- Joins a planetary reducer to a gantry's moving plate, and lets the pinion be set into mesh with its rack.
- Datum: the reducer's axis; y points square to the rack.
- Above: reducer flange 120 square, pilot 110 across and 8 long, four M8 threads on a 130 circle at 45 degrees to the axes.
- Below: a flat plate with M10 threads at x = ±55, y = ±92. Apart from the reducer's nose and pinion, nothing may stick out of the underside.
- Setting range: ±3 along y. A push screw acts on the middle of one y edge from a block whose face is 112 from the axis.
- Pinion load: 3.6 kN along the rack, 1.4 kN away from it and 1.3 kN along the reducer's axis, 57 below the underside.
- Dry hall, some oil.
- 120 a year.

Mesh depends on the reducer standing square, so both faces are milled. The plate is S235, 160 x 216 x 15, with a 110 bore that centres the reducer by its pilot. A 1 mm chamfer leads it in.

Four slots, 11 wide with 6 of travel along y, give the ±3. The plate's edge is at 108, so 4 remains to the push screw's block and 1 when it is set fully that way.

The reducer's screws come from below, in counterbores 8.5 deep, so their 8 mm heads stay inside the flat underside. That leaves 6.5 under each head, which sets the thickness near 15.

The pinion tries to tip the plate: 3.6 kN x 57 over the 110 between screws is 1.9 kN, or 0.9 kN for each of two M10. The 1.4 kN adds about 0.2, and the 1.3 kN along the axis about 0.4.

The part in build123d (millimetres):

```python
"""Drive plate."""

import math
from collections import namedtuple
from build123d import *

Motor = namedtuple("Motor", "name flange body length cap pilot circle screw shaft shaft_l bore rotor bearing brake")
Reducer = namedtuple("Reducer", "name flange body length adapter pilot circle ring hub stages motor")
XY_MOTOR = Motor("Motor", 155, 150, 170, 50, 130, 165, 10, 22, 55, 116, 66, 52, 30)  # IEC flange FF165
XY_REDUCER = Reducer("Reducer", 120, 118, 220, 35, 110, 130, 90, 40, ((10, 70, 36),), XY_MOTOR)  # a stage: ratio, place, width
DRIVE_PLATE = (160, 216)
DRIVE_SLOTS = (110, 184)
DRIVE_PLATE_T = 15
SLOT_W = 11
MESH_PLAY = 6
LEAD_IN = 1
PITCH = {3: 0.5, 4: 0.7, 5: 0.8, 6: 1, 8: 1.25, 10: 1.5, 12: 1.75, 16: 2, 18: 1}
CLEARANCE = {3: 3.4, 4: 4.5, 5: 5.5, 6: 6.6, 8: 9, 10: 11, 12: 13.5, 16: 17.5}
COUNTERBORE = {3: 6, 5: 10, 6: 11, 8: 14, 10: 18}
DOWN = (0, 0, -1)
Row = namedtuple("Row", "kind size depth out at sink blind", defaults=(0, False))


def spaced(pitch, count=2, middle=0):
    return [middle + pitch * (k - (count - 1) / 2) for k in range(count)]


def grid(xs, ys, zs):
    listed = lambda v: v if isinstance(v, (list, tuple)) else [v]
    return [(x, y, z) for x in listed(xs) for y in listed(ys) for z in listed(zs)]


def four(pitches, z, x=0, y=0):
    return grid(spaced(pitches[0], 2, x), spaced(pitches[1], 2, y), z)


def on_circle(circle, z):
    return four((circle / math.sqrt(2),) * 2, z)


def drive_plate_holes(reducer):
    return {"reducer": Row("pass", 8, DRIVE_PLATE_T, DOWN, on_circle(reducer.circle, 0), 8.5)}


def hole_diameter(row):
    return CLEARANCE[row.size] if row.kind == "pass" else row.size


def core_depth(row):
    """A blind thread is drilled 2.5 pitches deeper than it is tapped."""
    return row.depth + 2.5 * PITCH[row.size]


def facing(origin, out, along=None):
    return Location(Plane(origin, x_dir=along, z_dir=out))


def drill(rows):
    """Cuts a table of holes into the piece that is being built."""
    for row in rows.values():
        if not row.at:
            continue
        with Locations(*[facing(p, row.out) for p in row.at]):
            if row.sink:
                CounterBoreHole(hole_diameter(row) / 2, COUNTERBORE[row.size] / 2, row.sink, row.depth)
            else:
                Hole(hole_diameter(row) / 2, row.depth)
            if row.blind and row.kind == "tap":
                Hole((row.size - PITCH[row.size]) / 2, core_depth(row))


def rims(part, diameter):
    return part.edges().filter_by(GeomType.CIRCLE).filter_by(lambda e: abs(2 * e.radius - diameter) < 0.01).sort_by(Axis.Z)


size = DRIVE_PLATE
slots = DRIVE_SLOTS
reducer = XY_REDUCER

with BuildPart() as plate:
    with BuildSketch():
        RectangleRounded(*size, 6)
        Circle(reducer.pilot / 2, mode=Mode.SUBTRACT)
        with GridLocations(*slots, 2, 2):
            SlotCenterToCenter(MESH_PLAY, SLOT_W, rotation=90, mode=Mode.SUBTRACT)
    extrude(amount=DRIVE_PLATE_T)
    chamfer(rims(plate, reducer.pilot)[-1], LEAD_IN)
    drill(drive_plate_holes(reducer))

result = plate.part
```
